- Housing of a heated vacuum chuck; 100 a year. Datum: underside centre; angles from +x.
- Hand rest: 100.2 recess over rim, z 74; M4x60 screws from below, radius 37, 90/210/330°.
- Base: M4, radius 45.75, 30/150/270°.
- Stage: 4 mm feet, 4 long, radius 23, 90/210/330°, on z 34. Central 7.95 bolt: O-rings 6x1 at z 14.3 and 23.3, port z 18.8, washer z 10.5. M3 plate screws, (0, ±14), reached from below with a 2.5 key.
- Valve, 238°, z 24: M16x1 bush, 19.9 flange at radius 45.5, O-ring 14.5x1.5; inner seat for O-ring 3x1 at radius 26.5; 3.6 spring ends at radius 7.5.
- Pump elbow: M5, radius 13, 238°.
- Wall: grommets 8 (z 40) and 10 (z 52) at 270°; G1/8 at 90°, z 50.
- Cable clamp: M4, (±7.5, -36).
- Reset pin: 5 mm, (19, 4).
- Underneath: terminals 12.5 high, M3, radius 26.5/50° and 22/207°; earth screws M4, (21, -29), (-23, 26); stage leads.
- 80 kPa vacuum; 50 N on rest.

Nearly every face is round about one axis, so the body is turned from 6061 bar, then milled, drilled and anodised with the seal seats masked. The threads and lug faces of both earth screws are masked too: the film insulates, and the stage's protective earth runs through the body from one screw to the other.

The floor is 20 mm thick, from z 14 to 34, because the valve lies inside it: its M16 thread leaves 2 mm above and below. The 14 mm bay underneath takes the 12.5 mm terminal blocks. Above the floor the wall is 6 mm.

The vacuum passage is a 3.5 mm hole drilled through the valve's own opening, 5.2 mm below its axis, to the centre bore. It needs no plug. The pump's M5 hole meets the spring bore instead, so the poppet sits between pump and work.

Round the bolt's port the 8 mm bore widens to 9.2 mm with 30° ramps. The lower O-ring passes the drilling without touching its edge and is squeezed again gently.

The inner seat is a 60° cone with a 5.3 mm mouth. Lead holes are chamfered 0.5 mm at both ends to spare the insulation.

CAD program (build123d, mm):

```python
"""Body."""

from math import cos, radians, sin, tan
from build123d import *

BODY_D, BODY_H = 100, 74
ROOM_D, SKIRT_D, FLOOR_UNDER, FLOOR_TOP = 88, 83, 10.5, 34  # raised floor
BAY_D, BAY_HUB, BAY_H, WIRE_HOLE = 82.5, 16, 14, 8  # all leads drop through the floor and end in the cool bay under it
SCREW_SINK_D, SCREW_SINK_H, KEY_HOLE = 8, 6.5, 4.5  # the platform screws are sunk in the floor; a key reaches the plate screws through it
CABLE_H, HOSE_H, GROMMET_WALL = 40, 52, 1.5
CABLE_D = 5
HOSE_D = 7
WALL_HOLES = [(CABLE_D + 2 * GROMMET_WALL, CABLE_H), (HOSE_D + 2 * GROMMET_WALL, HOSE_H)]
PURGE_H = 50
PURGE_R = 49.2
PURGE_FACE = 15.875
PURGE_D = 9.728
EDGE, LEAD_IN, RAMP = 0.3, 0.5, tan(radians(30))
SPIGOT_HOLE = (4.8, 5)
RESET_HOLE = 5.5
GUIDE_D = 8
GALLERY_D, GALLERY_W = 9.2, 4  # ramped recess in the guide: the lower O-ring passes the cross hole without touching it
VALVE_TURN = 238
VALVE_H = 24
BUTTON_Z = 8.5
SPOT_R, SPOT_D, GLAND_D, GLAND_H = 45.5, 20, 17, 2.2
CHAMBER_D, CHAMBER_H, SPRING_BORE, SPRING_FLOOR = 15, 19, 4.2, 38
SEAT_D = 5.3  # mouth of the inner seat's cone
PASSAGE_D, PASSAGE_DROP, PORT_R = 3.5, 5.2, 13
BUSH_D = 16
BUSH_THREAD = 11
CLAMP_PITCH = 15
CLAMP_Y = -36


def polar(r, angle):
    return r * cos(radians(angle)), r * sin(radians(angle))


BASE_SCREWS = [polar((BODY_D + SKIRT_D) / 4, a) for a in (30, 150, 270)]
PLATFORM_SCREWS = [polar(37, a) for a in (90, 210, 330)]
POSTS = [polar(23, a) for a in (90, 210, 330)]
CLAMP_SCREWS = [(s * CLAMP_PITCH / 2, CLAMP_Y) for s in (1, -1)]
PLATE_SCREWS = [(0, s * 14) for s in (1, -1)]
PORT = polar(PORT_R, VALVE_TURN)
CUTOUT = (19, 4)
BODY_EARTHS = [(21, -29), (-23, 26)]
TERMINALS = [(26.5, 50), (22, 207)]  # radius and angle: mains, thermocouple
TERMINAL_SCREWS = [polar(*at) for at in TERMINALS]
CABLE_DROP, HEATER_DROP, BOND_DROP, SENSOR_DROP = DROPS = [(0, -22), (-11, 19), (-13, 4), (-27, 9)]
FLOOR_HOLES = [(4.5, PLATFORM_SCREWS), (KEY_HOLE, PLATE_SCREWS), (RESET_HOLE, [CUTOUT]), (WIRE_HOLE, DROPS)]
TAP_BASE = (4, 8, 3.3, 10)
TAP_FLOOR = (4, 10, 3.3, FLOOR_TOP - BAY_H)
TAP_PORT = (5, 5.5, 4.2, 9)
TAP_TERMINAL = (3, 7, 2.5, 8.5)
VALVE = Plane((*polar(SPOT_R, VALVE_TURN), VALVE_H), x_dir=(0, 0, 1), z_dir=(*polar(1, VALVE_TURN), 0))
PURGE = Plane((0, PURGE_R, PURGE_H), x_dir=(1, 0, 0), z_dir=(0, 1, 0))
UP, DOWN = (Align.CENTER, Align.CENTER, Align.MIN), (Align.CENTER, Align.CENTER, Align.MAX)
CUT = Mode.SUBTRACT


def turned(*outline):
    """The outline of (diameter, z) corners, revolved about z."""
    with BuildPart() as solid:
        with BuildSketch(Plane.XZ):
            Polygon(*[(d / 2, z) for d, z in outline], align=None)
        revolve(axis=Axis.Z)
    return solid.part


def ring(d, bore, z0, z1):
    return turned((bore, z0), (d, z0), (d, z1), (bore, z1))


def drill_point(d):
    return d / 2 / tan(radians(59))


def drilled(d, depth):
    return turned((0, 0), (0, -depth - drill_point(d)), (d, -depth), (d, 0))


def stepped_hole(d, depth, core, core_depth):
    """Drilled, then tapped or reamed to d."""
    return turned((0, 0), (0, -core_depth - drill_point(core)), (core, -core_depth), (core, -depth), (d, -depth), (d, 0))


def cone_depth(mouth, bore):
    return (mouth - bore) / 2 / RAMP


def above(spots, z):
    return [Pos(x, y, z) for x, y in spots]


def below(spots, z=0):
    return [Pos(x, y, z) * Rot(180, 0, 0) for x, y in spots]


GALLERY = [(d, VALVE_H - PASSAGE_DROP + side * (GALLERY_W / 2 + cone_depth(GALLERY_D, d))) for side in (-1, 1) for d in (GALLERY_D, GUIDE_D)[::side]]

with BuildPart() as body:
    add(turned((SKIRT_D, 0), (BODY_D, 0), (BODY_D, BODY_H), (ROOM_D, BODY_H), (ROOM_D, FLOOR_TOP), (GUIDE_D + 4 * EDGE, FLOOR_TOP),
               (GUIDE_D, FLOOR_TOP - 2 * LEAD_IN), *GALLERY[::-1], (GUIDE_D, FLOOR_UNDER), (SKIRT_D, FLOOR_UNDER)))
    add(ring(BAY_D, BAY_HUB, 0, BAY_H), mode=CUT)
    for d, spots in FLOOR_HOLES:
        with Locations(spots):
            Hole(d / 2)
    with Locations(above(DROPS, FLOOR_TOP) + below(DROPS, BAY_H)):
        Cone(WIRE_HOLE / 2, WIRE_HOLE / 2 + LEAD_IN, LEAD_IN, align=DOWN, mode=CUT)
    with Locations(above(PLATFORM_SCREWS, BAY_H)):
        Cylinder(SCREW_SINK_D / 2, SCREW_SINK_H, align=UP, mode=CUT)
    with Locations(above(POSTS, FLOOR_TOP)):
        add(drilled(*SPIGOT_HOLE), mode=CUT)
    for places, tap in ((below(BASE_SCREWS) + below(BODY_EARTHS, BAY_H), TAP_BASE), (below(TERMINAL_SCREWS, BAY_H), TAP_TERMINAL),
                        (above(CLAMP_SCREWS, FLOOR_TOP), TAP_FLOOR), (above([PORT], FLOOR_TOP), TAP_PORT)):
        with Locations(places):
            add(stepped_hole(*tap), mode=CUT)
    for d, z in WALL_HOLES:
        with Locations(Plane.XZ * Pos(0, z)):
            Cylinder(d / 2, BODY_D, align=UP, mode=CUT)
    with Locations(PURGE):
        CounterBoreHole(PURGE_D / 2, PURGE_FACE / 2, 0, BODY_D - ROOM_D)
    with Locations(VALVE):
        add(turned((0, BUTTON_Z), (SPOT_D, BUTTON_Z), (SPOT_D, 0), (GLAND_D + 2 * EDGE, 0), (GLAND_D, -LEAD_IN), (GLAND_D, -GLAND_H), (BUSH_D, -GLAND_H),
                   (BUSH_D, -BUSH_THREAD - 2), (CHAMBER_D, -BUSH_THREAD - 2), (CHAMBER_D, -CHAMBER_H), (SEAT_D, -CHAMBER_H),
                   (SPRING_BORE, -CHAMBER_H - cone_depth(SEAT_D, SPRING_BORE)), (SPRING_BORE, -SPRING_FLOOR), (0, -SPRING_FLOOR)), mode=CUT)
        with Locations((-PASSAGE_DROP, 0)):  # from the valve chamber to the bolt's waist
            Cylinder(PASSAGE_D / 2, SPOT_R, align=DOWN, mode=CUT)

result = body.part
```
